A floor-standing limb trainer needs a cover over the mains supply and circuit board to the right of its central beam; 1,500 are needed a year. Heights are from the floor, widths from the machine's midplane. The beam's side face, at 35.5 mm, closes the inner side. A steel tray lies underneath, its underside at 20 mm and its edge running from 204 mm out at the front to 224 mm at the rear. The tray's upright front and rear walls are 232 mm apart over their outer faces and reach 48 mm high. Each has an M5 nut at height 38 mm, 135 mm out. Wiring rises to 95 mm. Shoes pass over the front edge at 155 mm, and above 180 mm from 40 mm further back. Drips must run off, no opening may pass a 12.5 mm ball (the machine is IP21), and technicians take the cover off often.

This is a large, open shell over mains parts, so I vacuum-form it from flame-retardant ABS, to an average of 2.2 mm. It is 154 mm deep over a base of about 240 × 187 mm. With the beam-side wall that is trimmed off, the sheet stretches to about 2.8 times its area, so it must start about 6 mm thick. A male tool keeps the inside to size. At 1,500 a year a forming tool costs far less than an injection mould of this size.

The front, rear and end walls have 3° of draft to leave the tool. Front and rear fit closest at the top of the tray's walls, with about 0.3 mm each side, and open out below. The front slopes up at about 48°, under the shoes. The roof peaks near 174 mm beside the beam and falls to about 157 mm at the outer end, so water runs off. The outer edges are rounded at 14 mm, which also keeps the sheet from thinning at a sharp corner.

The beam side and the bottom stay open, and the inner edge stops 1 mm short of the beam. Two 6 mm slots, open at the bottom, straddle the M5 screws. A technician only eases the screws and lifts the hood.

The foot of the end wall stands 216 mm out at the front and 230 mm at the rear. At 219 and 236 mm it would leave a gap of 14 mm beside the tray's edge at the front, 9 mm towards the rear, and over 14 mm round the tray's rear corner. That would let in a 12.5 mm ball, or a finger, from below. The widest gap is 12 mm, round the tray's rear corner, which keeps out the ball, though not a slim finger. The front can't come in further: its rounded corner clears the end of the tray's front wall by only 0.3 mm.

The part in FreeCAD (millimetres):

```python
"""Right hood, drawn in side view.

X runs to the rear, with the tray's front wall at 200; Y is the height from the floor; Z runs to the right from the machine's midplane.
"""

import math
import FreeCAD as App
import Part
from FreeCAD import Vector

WHEEL_D = 75
AXLE_H = WHEEL_D / 2
GUIDE_H = 35
BEAM_FOOT = AXLE_H - GUIDE_H / 2
TRAY_RIM = 48
HOOD_WALL, HOOD_GAP, HOOD_EDGE, HOOD_DRAFT = 2.2, 36.5, 14, 3  # draft on the upright walls
HOOD_FRONT, HOOD_REAR, HOOD_END = 197.5, 434.5, (216, 230)  # at the rim of the tray; the end face stands further out at the rear, and lets no 12.5 ball past the tray
HOOD_INNER = [(58, 30), (310, 181, 66), (157, 70)]  # heights and radii of front and rear; the crown
HOOD_OUTER = [(56, 30), (286, 164, 66), (131, 70)]
HOOD_SCREW_Z, HOOD_SCREW_H, HOOD_SLOT = 135, 38, 6


def sin(angle):
    return math.sin(math.radians(angle))


def cos(angle):
    return math.cos(math.radians(angle))


def tan(angle):
    return math.tan(math.radians(angle))


def polar(radius, angle, centre=(0, 0)):
    return centre[0] + radius * cos(angle), centre[1] + radius * sin(angle)


def bearing_to(a, b):
    return math.degrees(math.atan2(b[1] - a[1], b[0] - a[0]))


def outline(points, z=0):
    """A closed outline. A third number rounds that corner, or chamfers it if negative."""
    corners = []
    for before, here, after in zip([points[-1], *points], points, [*points[1:], points[0]]):
        p, size = Vector(here[0], here[1], z), here[2] if len(here) > 2 else 0
        back = (Vector(before[0], before[1], z) - p).normalize()
        on = (Vector(after[0], after[1], z) - p).normalize()
        half = math.degrees(back.getAngle(on)) / 2
        reach = size / tan(half) if size > 0 else -size
        crown = p + (back + on).normalize() * (size / sin(half) - size) if size > 0 else None
        corners.append((p + back * reach, crown, p + on * reach, size))
    edges = []
    for (start, crown, end, size), following in zip(corners, [*corners[1:], corners[0]]):
        if size > 0:
            edges.append(Part.Arc(start, crown, end).toShape())
        elif size < 0:
            edges.append(Part.LineSegment(start, end).toShape())
        edges.append(Part.LineSegment(end, following[0]).toShape())
    return Part.Wire(edges)


def inset(points, amount):
    """The corners of an outline, moved inward."""
    turn = math.copysign(1, sum(a[0] * b[1] - a[1] * b[0] for a, b in zip(points, [*points[1:], points[0]])))
    moved = []
    for before, here, after in zip([points[-1], *points], points, [*points[1:], points[0]]):
        a, b = bearing_to(before, here), bearing_to(here, after)
        swing = (b - a + 180) % 360 - 180
        radius = here[2] - amount * turn * math.copysign(1, swing) if len(here) > 2 and here[2] else 0
        moved.append((*polar(amount * turn / cos(swing / 2), a + swing / 2 + 90, here), max(radius, 0)))
    return moved


def slot(y, z, width, reach):
    """A slot through both upright walls, open at the foot and round at height y."""
    r = width / 2
    a, b = Vector(-reach, 0, z - r), Vector(-reach, y, z - r)
    c, d = Vector(-reach, y, z + r), Vector(-reach, 0, z + r)
    wire = Part.Wire([
        Part.LineSegment(a, b).toShape(),
        Part.Arc(b, Vector(-reach, y + r, z), c).toShape(),
        Part.LineSegment(c, d).toShape(),
        Part.LineSegment(d, a).toShape(),
    ])
    return Part.Face(wire).extrude(Vector(2 * reach, 0, 0))


def hood_wall(end, height):
    """Where the outside of the front (1) or rear (-1) wall is."""
    return (HOOD_FRONT if end > 0 else HOOD_REAR) + end * (height - TRAY_RIM) * tan(HOOD_DRAFT)


def hood_body(wall=0):
    """The right hood as a solid, or the room inside it, running on past both open sides."""
    def section(corners, z):
        (front, crown, rear), low = corners, BEAM_FOOT - 30
        points = [(hood_wall(1, low), low), (hood_wall(1, front[0]), *front), crown, (hood_wall(-1, rear[0]), *rear), (hood_wall(-1, low), low)]
        return outline(inset(points, wall), z)

    skew = math.degrees(math.atan2(HOOD_END[1] - HOOD_END[0], HOOD_REAR - HOOD_FRONT))
    normal = Vector(-sin(skew), tan(HOOD_DRAFT), cos(skew)).normalize()
    base = Vector(HOOD_FRONT, BEAM_FOOT, HOOD_END[0]) - normal * wall
    beyond = Part.makeBox(1000, 1000, 200, Vector(-500, -500, 0))
    beyond.Placement = App.Placement(base, App.Rotation(Vector(0, 0, 1), normal)) * beyond.Placement

    body = Part.makeLoft([section(HOOD_INNER, HOOD_GAP - 16), section(HOOD_OUTER, HOOD_END[1] + 8)], True, True)
    body = body.cut(beyond).Solids[0]
    rim = [e for e in body.Edges if all(abs((v.Point - base).dot(normal)) < 1e-3 for v in e.Vertexes)]
    rim.sort(key=lambda e: e.CenterOfMass.y)
    return body.makeFillet(HOOD_EDGE - wall, rim[1:])


def make_right_hood():
    hood = hood_body().common(Part.makeBox(1000, 1000, 1000, Vector(0, BEAM_FOOT, HOOD_GAP)))
    hood = hood.cut(hood_body(HOOD_WALL))
    return hood.cut(slot(HOOD_SCREW_H, HOOD_SCREW_Z, HOOD_SLOT, 500))


result = make_right_hood()
Part.show(result)
```
